- Seals the rear cover of a robot's elbow, which hides a belt drive, against grinding dust.
- Datum: the elbow's pivot axis; x to the robot's left, z up.
- The cover's outline at the joint: the line wrapped round a circle of radius 83 at (0, 200) and one of radius 50 at (77.4, 145.8).
- The cover's wall is 4 mm thick at the rim. It comes in two halves that meet at x 0 with a 1 mm gap.
- Five M4 screws: (22, 273), (104, 182), (115, 120), (−22, 273), (−76, 196).
- The gap between cover and housing is 0.8 mm when tight.
- Traces of grease inside, dust outside, no pressure.
- 300 a year; the cover is opened for service.

Grease rules out natural rubber, so this is soft closed-cell NBR sponge. It is 1.5 mm thick and squeezed to 0.8, by nearly half.

Solid rubber, 1 mm thick and squeezed by a fifth, doesn't seal along the bottom. From (−76, 196) round to (115, 120) the rim runs 255 mm without a screw, and the seam lies halfway. On the half with two screws, the rubber's push centres 17 mm to one side of the line through them, so that half tilts, and at the seam's lower end almost nothing is left of the 0.2 mm squeeze. The sponge has 0.7 mm of squeeze, and pushes back with only about 0.1 N/mm²: 120 N on the 1200 mm² that the wall and screw bosses of that half press on, which at 17 mm is 2 N m. In each of the five holes lies a steel M4 washer, 9 mm across and 0.8 mm thick, which sets the gap. Two screws tightened to 2 kN each hold the half down on its washers against 2 × 2000 N × 4.5 mm, or 18 N m, so it stays level. The five washers have to be added to the elbow's parts list. The hole at (115, 120) just breaks the outline, but 3.8 mm of sponge stays on its inner side. Such sponge often contains PVC, so it must be cut with a knife, not a laser.

It is one closed band for both halves of the cover. Two gaskets would leave a gap under the seam, just where dust gets in. The drawback is that a new one has to be cut once to go round cables that are already in place.

The band is 5 mm wide, 1 mm more than the wall that presses on it, so a small misplacement does no harm. Round each screw it widens to an eye of 8.3 mm radius with a 9 mm hole for the washer, trimmed at the outline so that nothing sticks out.

It is cut from sheet with a plotter's knife; 300 a year doesn't call for a die.

The model, in CadQuery:

```python
"""Elbow cover gasket. In the finished solid x is to the robot's left, as in the brief, but y points down: it is the brief's z with its
sign changed. The places of the screws and of the rear shape are in the elbow's own frame: y to the robot's left, z up.
J3 is the elbow's pivot axis."""

import math
import cadquery as cq

J4_RISE = 200  # J3 to the forearm's axis


def polar(radius, degrees):
    return radius * math.cos(math.radians(degrees)), radius * math.sin(math.radians(degrees))


def wrap(*circles):
    """The outline that runs anticlockwise round circles (x, y, radius)."""
    ends = []
    for (x0, y0, r0), (x1, y1, r1) in zip(circles, circles[1:] + circles[:1]):
        out = math.atan2(y1 - y0, x1 - x0) - math.acos((r0 - r1) / math.hypot(x1 - x0, y1 - y0))
        way_x, way_y = math.cos(out), math.sin(out)
        ends.append(((x0 + way_x * r0, y0 + way_y * r0), (x1 + way_x * r1, y1 + way_y * r1)))
    outline = cq.Workplane("XY").moveTo(*ends[0][0])
    for (_, end), (following, _) in zip(ends, ends[1:] + ends[:1]):
        outline = outline.lineTo(*end).tangentArcPoint(following, relative=False)
    return outline.close()


HTD_5M_PITCH = 5
J4_BELT = (84, 40, 52)  # teeth of the belt, the driver and the driven pulley


def pitch_radius(pitch, teeth):
    return teeth * pitch / (2 * math.pi)


def centres(pitch, teeth, driver, driven):
    """The distance between the pulleys at which the belt is taut."""
    r1, r2 = pitch_radius(pitch, driver), pitch_radius(pitch, driven)
    free = teeth * pitch - math.pi * (r1 + r2)
    return (free + math.sqrt(free ** 2 - 8 * (r1 - r2) ** 2)) / 4


GASKET_SHEET = 1.5  # soft NBR sponge as cut
WASHER_D = 9  # a steel M4 washer, as thick as the squeezed gasket, lies in each hole and sets the gap
BARREL_R = 83
BULGE_R = 51
J4_MOTOR_ANGLE = -35  # from the robot's left, about the forearm's axis
J4_MOTOR_Y, J4_MOTOR_Z = (a + b for a, b in zip((0, J4_RISE), polar(centres(HTD_5M_PITCH, *J4_BELT), J4_MOTOR_ANGLE)))
REAR_SHAPE = [(0, J4_RISE, BARREL_R), (J4_MOTOR_Y, J4_MOTOR_Z, BULGE_R - 1)]
NOTCH = 9.6
COVER_GASKET_WIDE = 5
REAR_COVER_BOLTS = [(22, 273), (104, 182), (115, 120)]
SIDE_COVER_BOLTS = [(-22, 273), (-76, 196)]


def mirrored(circles):
    """The same outline, seen from its other side."""
    return [(x, -y, r) for x, y, r in circles[::-1]]


def cover_gasket(shape, bolts):
    """A band under a cover's rim, with an eye for each screw."""
    screw_spots = [(y, -z) for y, z in bolts]
    sheet = wrap(*shape).extrude(GASKET_SHEET)
    eyes = cq.Workplane("XY").pushPoints(screw_spots).circle(NOTCH / 2 + 3.5).extrude(GASKET_SHEET)
    opening = wrap(*shape).offset2D(-COVER_GASKET_WIDE).extrude(GASKET_SHEET).cut(eyes)
    washers = cq.Workplane("XY").pushPoints(screw_spots).circle(WASHER_D / 2).extrude(GASKET_SHEET)
    return sheet.cut(opening).cut(washers)


result = cover_gasket(mirrored(REAR_SHAPE), REAR_COVER_BOLTS + SIDE_COVER_BOLTS)
```
